This is the cover over the cable connections at a welding robot's elbow. It slides on from behind, and nothing may be wired to it.

Datums: the rear face of the upright mounting plate, its centre line, and the underside of the tray that forms the floor.

- Plate: 157 mm wide, 10 thick, 117 high at its sides and 137 in the middle, with M4 threads in both side edges, 5 forward of the rear face, at heights 37 and 81.
- Foam strips on plate and tray seal against inner faces 157 mm apart, a roof at 115.5 and a back wall 91.5 behind the plate.
- A 45 mm pipe turns on the centre line at height 59 and ends 98 behind the plate. Its grommet needs a 60 mm hole.
- Parts inside reach 90.5 back.
- A shelf lies above, at 119.
- The near side takes a 45 mm blanking cup, 42 behind the plate at height 78.

Expect spatter and knocks. The cover must be earthed; the plate is, and is black anodised. 400 a year.

Spatter rules out a thin plastic shell, and 400 a year doesn't pay for a drawing tool. So the cover is 1.5 mm DC01, laser cut with all its holes and folded three times into a back, two sides and a roof. The floor and front stay open, as tray and plate close them.

It is 160 mm wide and 117 high, which gives the inner faces that the foam needs and leaves 2 mm under the shelf. The back wall's inside is 91.5 mm from the plate, where the tray's foam needs it and 1 mm behind the parts inside, and the pipe still passes through it by 5 mm.

The sides are 102.5 mm deep and lap 9.5 mm over the plate's edges, where four M4 screws hold them. The roof is 10 mm shorter and stops just behind the plate. Corner gaps are 0.2 mm, but open to about 2 mm at the bend reliefs in the two upper rear corners. All take sealant. The cover is powder coated, with the screw seats left bare so that the screws earth it through the plate. Anodising insulates, so the plate's four threads must be bare metal too.

The model, in build123d:

```python
"""Elbow box. Lies on its back wall: x across the elbow, y up, z forward.
x = 0 is the centre line, and the near side is at -x. The tray's underside lies on y = 141, the mounting plate's rear face on z = 93."""

import math
from typing import NamedTuple
from build123d import *

X, Y, Z = Vector(1, 0, 0), Vector(0, 1, 0), Vector(0, 0, 1)


def grid(us, vs):
    return [(u, v) for u in us for v in vs]


def both(size, middle=0):
    return middle - size, middle + size


class Holes(NamedTuple):
    way: Vector
    level: float
    spots: list
    d: float
    depth: float
    kind: str = "clear"  # clear (through), blind, tapped, tapped through, reamed
    head: tuple = ()  # counterbore: diameter, depth
    sink: float = 0  # diameter of a 90 degree countersink
    fine: float = 0  # pitch, if not coarse
    point: float = 140  # of the drill


PITCH = {3: 0.5, 4: 0.7, 5: 0.8, 6: 1, 8: 1.25, 10: 1.5, 12: 1.75}
CLEAR = {3: 3.4, 4: 4.5, 5: 5.5, 6: 6.6, 8: 9, 10: 11, 12: 13.5}
ELBOW_UP = 200
J4_AT = (0, ELBOW_UP)
RING_BACK = 164
BOX_XS, BOX_SIDE, BOX_ZS, SHEET, BEND_R = (61, 163.5), 80, (141, 258), 1.5, 1.5
BOX_HOLE = 45
BOX_HOLE_AT = (112, 219)
BOX_GROMMET = 60
SEAM = 0.2
J4_PLATE_THICK = 10
J4_PLATE_BACK = RING_BACK - J4_PLATE_THICK
BOX_SCREW_SPOTS = grid((RING_BACK - J4_PLATE_THICK / 2,), both(22, ELBOW_UP))
BOX_DEPTHS = [BOX_XS[1] - BOX_XS[0]] * 2 + [J4_PLATE_BACK - 0.5 - BOX_XS[0]]  # the sides lap over the mounting plate
BOX_HOLES = [Holes(side * X, side * BOX_SIDE, [(z, x - BOX_XS[0]) for x, z in spots], d, SHEET) for side, spots, d in ((-1, [BOX_HOLE_AT], BOX_HOLE), (-1, BOX_SCREW_SPOTS, CLEAR[4]), (1, BOX_SCREW_SPOTS, CLEAR[4]))]


def point(way, level, spot):
    u, v = spot
    return Vector(level, u, v) if way.X else Vector(u, level, v) if way.Y else Vector(u, v, level)


def plane(way, level=0, spot=(0, 0)):
    return Plane(point(way, level, spot), x_dir=Y if way.X else X, z_dir=way)


def laid(face, way, level):
    """An outline of (u, v) set at that level, looking along way."""
    face = (Plane.YZ.offset(level) if way.X else Plane.XZ.offset(-level) if way.Y else Plane.XY.offset(level)) * face
    return face if face.normal_at().dot(way) > 0 else -face


def pull(face, axis, start, end, draft=0, mode=Mode.ADD):
    """Extrudes an outline along an axis from one level to another; it narrows by the draft."""
    way = axis * math.copysign(1, end - start)
    prism = Solid.extrude(laid(face, way, start), axis * (end - start))
    if draft:
        prism = prism.draft([f for f in prism.faces() if abs(f.normal_at().dot(way)) < 0.5], plane(way, start), draft)
    add(prism, mode=mode)


def rod(d, axis, start, end, at=(0, 0), draft=0, mode=Mode.ADD):
    length, foot = abs(end - start), (Align.CENTER, Align.CENTER, Align.MIN)
    with Locations(plane(axis * math.copysign(1, end - start), start, at)):
        if draft:
            return Cone(d / 2, d / 2 - length * math.tan(math.radians(draft)), length, align=foot, mode=mode)
        return Cylinder(d / 2, length, align=foot, mode=mode)


def block(xs, ys, zs, mode=Mode.ADD):
    with Locations((min(xs), min(ys), min(zs))):
        return Box(*(abs(b - a) for a, b in (xs, ys, zs)), align=Align.MIN, mode=mode)


def rounded(corners):
    """A polygon of (u, v) or (u, v, corner radius)."""
    edges, ends = [], []
    for a, b, c in zip(corners[-1:] + corners[:-1], corners, corners[1:] + corners[:1]):
        p, r = Vector(*b[:2]), b[2] if len(b) > 2 else 0
        back, on = (Vector(*a[:2]) - p).normalized(), (Vector(*c[:2]) - p).normalized()
        half = math.radians(back.get_angle(on)) / 2
        ends.append((p + back * r / math.tan(half), p + on * r / math.tan(half)))
        if r:
            edges.append(Edge.make_three_point_arc(ends[-1][0], p + (back + on).normalized() * (r / math.sin(half) - r), ends[-1][1]))
    edges += [Edge.make_line(a[1], b[0]) for a, b in zip(ends, ends[1:] + ends[:1]) if (a[1] - b[0]).length > 1e-6]
    return upright(edges)


def upright(edges):
    face = Face(Wire(edges))
    return face if face.normal_at().Z > 0 else -face


def pitch_of(holes):
    return holes.fine or PITCH.get(holes.d, 0)


def drill_depth(holes):
    """Of the full diameter: a tap has three pitches of hole under its tip."""
    return holes.depth + {"tapped": 3 * pitch_of(holes), "reamed": 2}.get(holes.kind, 0)


def drill_size(holes):
    return round(holes.d - (pitch_of(holes) if holes.kind.startswith("tapped") else 0.2 * (holes.kind == "reamed")) + 0.001, 1)


def drill(*patterns):
    for holes in patterns:
        r, core, deep = holes.d / 2, drill_size(holes) / 2, drill_depth(holes)
        mouth = [(r, 0)]
        if holes.head:
            mouth = [(holes.head[0] / 2, 0), (holes.head[0] / 2, -holes.head[1]), (r, -holes.head[1])]
        if holes.sink:
            mouth = [(holes.sink / 2, 0), (r, r - holes.sink / 2)]
        end = [(core, -holes.depth), (core, -deep)] if deep > holes.depth else []
        tip = 0 if holes.kind in ("clear", "tapped through") else core / math.tan(math.radians(holes.point / 2))
        bit = Solid.revolve(Plane.XZ * rounded([(0, 0), *mouth, (r, -holes.depth), *end, (0, -deep - tip)]), 360, Axis.Z)
        add([plane(holes.way, holes.level, spot) * bit for spot in holes.spots], mode=Mode.SUBTRACT)


def hood(us, vs, depths):
    """A sheet on z = 0 with three walls folded up, and corners closed but for a relief where the bends meet. depths: of its walls at -u, +u and +v."""
    bend, relief = BEND_R + SHEET, BEND_R + 2 * SHEET
    block((us[0] + bend, us[1] - bend), (vs[0], vs[1] - bend), (0, SHEET))
    sides, roof = (Y, (vs[0], vs[1] - bend), vs), (X, (us[0] + bend, us[1] - bend), (us[0] + SHEET + SEAM, us[1] - SHEET - SEAM))
    for (along, fold, wall), edge, inward, depth in zip((sides, sides, roof), (*us, vs[1]), (1, -1, -1), depths):
        at = lambda offset, z, r=0: (edge + inward * offset, z, r)
        pull(rounded([at(bend, 0), at(0, 0, bend), at(0, relief), at(SHEET, relief), at(SHEET, SHEET, BEND_R), at(bend, SHEET)]), along, *fold)
        pull(rounded([at(0, relief), at(0, depth), at(SHEET, depth), at(SHEET, relief)]), along, *wall)


with BuildPart() as box:
    hood(both(BOX_SIDE), BOX_ZS, BOX_DEPTHS)  # its corner seams are closed with sealant, which isn't drawn
    rod(BOX_GROMMET, Z, 0, SHEET, J4_AT, mode=Mode.SUBTRACT)
    drill(*BOX_HOLES)

result = box.part
```
